Something has to take the push of the track tensioner and pass it to the two side plates of the track frame. The tensioner is a grease cylinder with a recoil spring. It pushes backwards with 10 kN in hard work and up to 19.5 kN when a stone jams in the track.

Take the tensioner's axis as datum. The cylinder's flat end, 60 mm across, rests on the front face of your piece, and an M16 bolt on the axis holds it from behind. The side plates' inner faces stand 70 mm to either side. Above, the frame's roof is 148 mm over the axis at the front face. Below runs a roller of 130 mm diameter, whose axle lies 55 mm ahead of that face and 109 mm under the axis. Mud packs in here. 240 a year.

A plate across the frame is the shortest way from the cylinder to both sides. It is laser-cut S355, 140 mm wide to meet the side plates, and welded to them.

Taken as a beam on two supports, it sees 19.5 kN × 140 mm ÷ 4 = 683 Nm at the middle. The axis lies near the lower edge, so only the 76 mm of height that lies evenly about it is counted. At 15 mm thick, less the 17.5 mm bolt hole, that makes about 311 MPa, against a yield strength of 355 MPa; the height above adds some margin. An 8 mm plate would reach about 425 MPa even if its whole height of 168 mm shared the load evenly, and bend.

The plate reaches only 38 mm below the axis, enough to back the cylinder's whole end face and stay clear of the roller. It reaches 130 mm above, where there is room under the roof. The height gives 168 mm of joint on each side, so the weld carries 58 N per millimetre on average. The axis lies 46 mm below the joint's middle, which raises this to about 153 N per millimetre at the low end, still little for a fillet weld.

The model, in build123d:

```python
"""Abutment."""

from build123d import *

CLEAR = {3: 3.4, 4: 4.5, 5: 5.5, 6: 6.6, 8: 9, 10: 11, 12: 13.5, 16: 17.5}  # clearance holes, ISO 273 medium
PLATE_GAP = 70
LUG_T = 15


def outline(corners):
    """A face through corners (x, y) or (x, y, radius)."""
    with BuildSketch() as face:
        Polygon(*[c[:2] for c in corners], align=None)
        for x, y, radius in (c for c in corners if len(c) > 2):
            fillet(face.vertices().sort_by_distance((x, y, 0))[0], radius)
    return face.sketch


with BuildPart() as p:
    with BuildSketch():
        add(outline([(-PLATE_GAP, -38), (PLATE_GAP, -38), (PLATE_GAP, 130), (-PLATE_GAP, 130)]))
        Circle(CLEAR[16] / 2, mode=Mode.SUBTRACT)
    extrude(amount=LUG_T)

result = p.part
```
